Inside a robot's wrist a short shaft takes the drive from a toothed belt to a mitre gear. Please design it from these neighbours, measured along the shaft from the point where the two gears' axes cross.

The gear has a 10 mm bore with a 3 mm keyway, and reaches from 11.5 to 28. Then come a 0.5 mm shim, a bearing of 10 mm bore and 6 mm width, a ground spacer 12.5 long, and a second such bearing that ends at 53. The belt pulley, with an 8 mm bore and a 3 mm keyway, reaches from 55.5 to 75.7 and locks itself with set screws.

Peak torque is 34 N m at the tool divided by 50, so 0.7 N m, in both directions, at up to 4,200 rpm. The belt pulls with about 100 N at 69. The gear must not creep along the shaft.

Gear mesh depends on where the gear sits, so the whole stack is clamped. A 13 mm collar from 53 to 55.5 stops the second bearing, and an M4 screw in the other end draws gear, shim, bearings and spacer against it. The shaft begins at 12, half a millimetre inside the gear's front, so the screw's washer presses on the gear and not on the shaft.

The 10 mm length is ground 0.01 mm over size, a light press for the inner rings. Beyond the collar a stub of 7.98 mm carries the pulley, which rests against the collar's other face.

The stub is the weak place: 100 N at 14 mm from the collar gives 1,400 N mm. Counting only the 6.2 mm left under the key, that is 60 MPa, low for 42CrMo4. Both keyseats are 3 mm wide and 1.8 deep, milled after turning.

CAD program (FreeCAD, mm):

```python
"""Mitre shaft."""

import FreeCAD as App
import Part
from FreeCAD import Vector

LEAD_IN = 0.5
PLAY = 0.04  # off the diameter of a pilot
GRIP = 0.01
KEY_DEPTHS = {3: 1.8, 4: 2.5, 5: 3}  # DIN 6885: how deep a key of that width lies in its shaft


def spin(profile):
    """Revolves corners (r, z) about the z axis."""
    points = [Vector(r, 0, z) for r, z in profile]
    face = Part.Face(Part.makePolygon(points + points[:1]))
    return face.revolve(Vector(0, 0, 0), Vector(0, 0, 1), 360)


def keyseat(d, z, key):
    """For a key (length, width) whose middle lies at z, on the +x side of a shaft."""
    length, width = key
    depth = KEY_DEPTHS[width]
    x, r = d / 2 + GRIP - depth, width / 2
    low, high = z - (length - width) / 2, z + (length - width) / 2
    slot = Part.Wire([
        Part.LineSegment(Vector(x, r, low), Vector(x, r, high)).toShape(),
        Part.Arc(Vector(x, r, high), Vector(x, 0, high + r), Vector(x, -r, high)).toShape(),
        Part.LineSegment(Vector(x, -r, high), Vector(x, -r, low)).toShape(),
        Part.Arc(Vector(x, -r, low), Vector(x, 0, low - r), Vector(x, r, low)).toShape(),
    ])
    return Part.Face(slot).extrude(Vector(depth, 0, 0))


def tapped_hole(z, d, pitch, depth):
    """A blind tapped hole that goes up from z, with its core drilled deeper than the thread."""
    core = round(d - pitch + 0.01, 1) / 2
    end = z + depth + 3 * pitch
    return spin([(0, z), (d / 2, z), (d / 2, z + depth), (core, z + depth), (core, end), (0, end + 0.6 * core)])


PULLEY_BORE = 8
PULLEY_KEY = (14, 3)  # length, width
PULLEY_Y = 55.5
MITRE_BACK = 28
MITRE_BEARING = (10, 22, 6)
MITRE_SPACER = (10, 13, 12.5)
MITRE_SHIM = (10, 16, 0.5)
MITRE_KEY = (10, 3)
MITRE_KEY_Z = 20
MITRE_FIRST = MITRE_BACK + MITRE_SHIM[2]  # the bearing behind the gear
MITRE_SPAN = MITRE_FIRST + MITRE_BEARING[2] + MITRE_SPACER[2]  # the second bearing
STUB_END = 72
MITRE_SHAFT_START = 12
MITRE_COLLAR_D = 13
COLLAR_Z = MITRE_SPAN + MITRE_BEARING[2]
MITRE_SHAFT = {
    "gear key": keyseat(MITRE_BEARING[0], MITRE_KEY_Z, MITRE_KEY),
    "gear end": tapped_hole(MITRE_SHAFT_START, 4, 0.7, 8),
    "hub key": keyseat(PULLEY_BORE, PULLEY_Y + 1 + PULLEY_KEY[0] / 2, PULLEY_KEY),
}


def gear_end(collar):
    """A shaft from its mitre gear's end to the collar against which the end screw clamps gear, shims and inner rings."""
    r = (MITRE_BEARING[0] + GRIP) / 2
    return [(0, MITRE_SHAFT_START), (r - LEAD_IN, MITRE_SHAFT_START), (r, MITRE_SHAFT_START + LEAD_IN), (r, collar), (MITRE_COLLAR_D / 2, collar)]


def mitre_shaft_profile():
    stub = (PULLEY_BORE - PLAY / 2) / 2
    return [*gear_end(COLLAR_Z), (MITRE_COLLAR_D / 2, PULLEY_Y), (stub, PULLEY_Y), (stub, STUB_END - LEAD_IN), (stub - LEAD_IN, STUB_END), (0, STUB_END)]


piece = spin(mitre_shaft_profile())
for feature in MITRE_SHAFT.values():
    piece = piece.cut(feature)

result = piece.removeSplitter()
Part.show(result)
```
